- Holds a capacitor's drive down on its upper end plate and gives the customer's strap plate a register. Datum: underside, z = 0, on the copper end plate.
- Register: 44.5 mm h7, for a strap plate 1.5 mm thick.
- End plate: 28 mm central opening; three M3 threads on a 38 mm circle, 120° apart. The screw heads (5.6 × 2.4 mm) may not stand above z = 5.
- A guide bush enters from below: neck 17.97 mm, shoulder of 21 mm diameter at z = 1.
- A bearing housing of 21 mm diameter comes down to z = 3 and clamps the disc against that shoulder.
- The space under the disc breathes about 17 cm³/s of air.
- About 400 N upward if the motor stalls; up to 125 °C.
- 2,000 a year.

The disc lies on warm copper, and in copper it grows with the end plate. It is turned, 44.5 × 5 mm, then milled and drilled.

Both faces are stepped around an 18 mm bore that fits the bush's neck. Below, a recess of 28 × 1 mm takes the shoulder and collects the air. Above, a well of 21.1 × 2 mm takes the housing. The 2 mm web between them is clamped; under 400 N it sees 400/(π × 21 × 2) = 3 MPa in shear.

Three 2 mm holes on a 25 mm circle lie outside the housing but over the lower recess. They pass the air at 17,000/9.4 = 1,800 mm/s, a gentle flow. Round-ended notches, 2.5 mm deep and open at the rim, sink the M3 heads just below the top face.

The part in FreeCAD (millimetres):

```python
"""Locating disc."""

import FreeCAD as App
import Part
from FreeCAD import Vector

EDGE = 0.3
DISC_D, DISC_T, DISC_EDGE = 44.5, 5, 0.4
DISC_PCD = 38
DISC_ANGLE = -45
DISC_HOLE = 3.4
NOTCH_W, NOTCH_H = 6.5, 2.5
VENT_D, VENT_PCD, VENT_ANGLE = 2, 25, DISC_ANGLE + 60
PLENUM_D, PLENUM_H, WELL_D, WELL_H = 28, 1, 21.1, 2
NECK_D = 18


def polar(shape, angle):
    """Three copies of a shape around the piece's axis, the first at angle."""
    return [shape.rotated(Vector(0, 0, 0), Vector(0, 0, 1), angle + i * 120) for i in range(3)]


# Half section as (radius, z), with both chamfers
section = [
    (PLENUM_D / 2, 0),
    (PLENUM_D / 2, PLENUM_H),
    (NECK_D / 2 + EDGE, PLENUM_H),
    (NECK_D / 2, PLENUM_H + EDGE),
    (NECK_D / 2, DISC_T - WELL_H),
    (WELL_D / 2, DISC_T - WELL_H),
    (WELL_D / 2, DISC_T),
    (DISC_D / 2 - DISC_EDGE, DISC_T),
    (DISC_D / 2, DISC_T - DISC_EDGE),
    (DISC_D / 2, 0),
]
points = [Vector(r, 0, z) for r, z in section]
profile = Part.Face(Part.makePolygon(points + points[:1]))
disc = profile.revolve(Vector(0, 0, 0), Vector(0, 0, 1), 360)

# Notch with a round inner end, open at the rim
x, w, z = DISC_PCD / 2, NOTCH_W / 2, DISC_T - NOTCH_H
end = Part.Arc(Vector(x, w, z), Vector(x - w, 0, z), Vector(x, -w, z)).toShape()
sides = Part.makePolygon([
    Vector(x, -w, z),
    Vector(x + NOTCH_W, -w, z),
    Vector(x + NOTCH_W, w, z),
    Vector(x, w, z),
])
notch = Part.Face(Part.Wire([end] + sides.Edges)).extrude(Vector(0, 0, NOTCH_H))

hole = Part.makeCylinder(DISC_HOLE / 2, DISC_T, Vector(DISC_PCD / 2, 0, 0))
vent = Part.makeCylinder(VENT_D / 2, DISC_T, Vector(VENT_PCD / 2, 0, 0))

for tool in polar(notch, DISC_ANGLE) + polar(hole, DISC_ANGLE) + polar(vent, VENT_ANGLE):
    disc = disc.cut(tool)

result = disc
Part.show(result)
```
